- The lower of two deck plates, with 48 mm between them, that hold a spraying drone's four beams. 200 a year.
- Datum: its centre; x right, y rear, mm.
- Beams lie on the 45° diagonals. At radii 140 and 240 each has M5 bolts 26 to either side, and a 6 mm dowel on the diagonal. The dowels' spacing may be 0.3 off.
- M3 posts: at ±120 along each side, 205 out; four more on the axes, 120 out.
- M4 screws: (±55, -40), (±55, 140), (0, 140), (0, 180), (±145, -40).
- Four pressed board standoffs, 4.2 mm, on the axes, 65.1 out.
- Grommets for 30 mm holes at (±64, 178); M6 aerials at (±104, 192).
- Cover panels stand 210 out on every side.
- Each beam's 200 N m, after the arms' own weight is taken off, reaches the plate as 4 kN along the beam.

The beams' load runs in the plane, so a flat sheet is enough, and at 200 a year a laser cuts outline and holes without a tool. I take 6061-T6.

The dowel sets the thickness. The bolts' friction should carry the 4 kN, but if it fails one dowel bears it: 4,000 N / (6 x 2 mm) = 333 MPa, under the alloy's bearing yield of about 390. At 1.5 mm it would be 444, so the plate is 2 mm.

Both dowels can't have round holes if their spacing varies. The outer one gets a reamed 6.03 hole; the inner one gets a slot of 8 x 6.2 along the beam. That still keeps the beam's direction.

The outline is an octagon 419 across, just inside the panels, with its corners cut beyond the outer bolts. The standoffs' seats are drilled too, and the rest comes straight off the laser before anodising.

CAD program (FreeCAD, mm):

```python
"""Lower plate."""

import math
import FreeCAD as App
import Part
from FreeCAD import Vector

PLATE_T, PLATE_HALF, PLATE_CORNER = 2, 209.5, 158
BLOCK_RS = (140, 240)  # along a beam
BLOCK_BOLT_Y = 26
DOWEL_D = 6
DOWEL_SLOT = (8, 6.2)  # in each plate a beam's outer dowel has a reamed hole, and its inner one this slot along the beam
SLIDING = 0.03
POST_X = 120
POST_R = 120
POST_Y = 205
GROMMET_AT, DECK_GROMMET = (64, 178), (30, 24, 35, 2)
BODY_TEE_AT = (145, -40)
PACK_FRONT = -55
GUIDE_SCREW_X = 55
GUIDE_SCREW_YS = (15, 195)
KEEPER_SCREWS = (195, 235)
BOARD_HOLE = 46
AERIAL_AT = (104, 192)
AERIAL_THREAD = 6
CLEAR = {3: 3.4, 4: 4.5, 5: 5.5, 6: 6.6}


def hole(x, y, d):
    return Part.makeCylinder(d / 2, PLATE_T + 2, Vector(x, y, -1))


def slot(x, y, length, width):
    r = width / 2
    c = length / 2 - r
    wire = Part.Wire([
        Part.LineSegment(Vector(-c, -r, 0), Vector(c, -r, 0)).toShape(),
        Part.Arc(Vector(c, -r, 0), Vector(c + r, 0, 0), Vector(c, r, 0)).toShape(),
        Part.LineSegment(Vector(c, r, 0), Vector(-c, r, 0)).toShape(),
        Part.Arc(Vector(-c, r, 0), Vector(-c - r, 0, 0), Vector(-c, -r, 0)).toShape(),
    ])
    solid = Part.Face(wire).extrude(Vector(0, 0, PLATE_T + 2))
    solid.Placement = App.Placement(Vector(x, y, -1), App.Rotation(Vector(0, 0, 1), math.degrees(math.atan2(y, x))))
    return solid


def outline(points):
    corners = [Vector(x, y, 0) for x, y in points]
    return Part.Face(Part.makePolygon(corners + corners[:1]))


def round_four(points):
    return [(x * c - y * s, x * s + y * c) for c, s in ((1, 0), (0, 1), (-1, 0), (0, -1)) for x, y in points]


def octagon(half, corner):
    return round_four([(half, -corner), (half, corner)])


FRAME_BOLTS = round_four([((r - y) / math.sqrt(2), (r + y) / math.sqrt(2)) for r in BLOCK_RS for y in (-BLOCK_BOLT_Y, BLOCK_BOLT_Y)])
POSTS = round_four([(-POST_X, -POST_Y), (POST_X, -POST_Y), (POST_R, 0)])
STANDOFFS = round_four([(BOARD_HOLE * math.sqrt(2), 0)])
GUIDE_SCREWS = [(s * GUIDE_SCREW_X, PACK_FRONT + y) for s in (1, -1) for y in GUIDE_SCREW_YS]
KEEPER_BOLTS = [(0, PACK_FRONT + y) for y in KEEPER_SCREWS]
AERIALS = [(s * AERIAL_AT[0], AERIAL_AT[1]) for s in (1, -1)]
DOWELS = round_four([(r / math.sqrt(2),) * 2 for r in BLOCK_RS])
INNER_DOWELS, OUTER_DOWELS = DOWELS[::2], DOWELS[1::2]
GROMMETS = [(s * GROMMET_AT[0], GROMMET_AT[1]) for s in (1, -1)]
BODY_TEES = [(s * BODY_TEE_AT[0], BODY_TEE_AT[1]) for s in (1, -1)]
rounds = [
    (FRAME_BOLTS, CLEAR[5]),
    (POSTS, CLEAR[3]),
    (GUIDE_SCREWS + BODY_TEES + KEEPER_BOLTS, CLEAR[4]),
    (GROMMETS, DECK_GROMMET[0]),
    (AERIALS, AERIAL_THREAD + 0.4),
    (OUTER_DOWELS, DOWEL_D + SLIDING),
    (STANDOFFS, 4.2),
]

plate = outline(octagon(PLATE_HALF, PLATE_CORNER)).extrude(Vector(0, 0, PLATE_T))
plate = plate.makeFillet(10, [e for e in plate.Edges if e.BoundBox.ZLength > PLATE_T / 2])

holes = [hole(x, y, d) for places, d in rounds for x, y in places]
holes += [slot(x, y, *DOWEL_SLOT) for x, y in INNER_DOWELS]
plate = plate.cut(holes)

result = plate
Part.show(result)
```
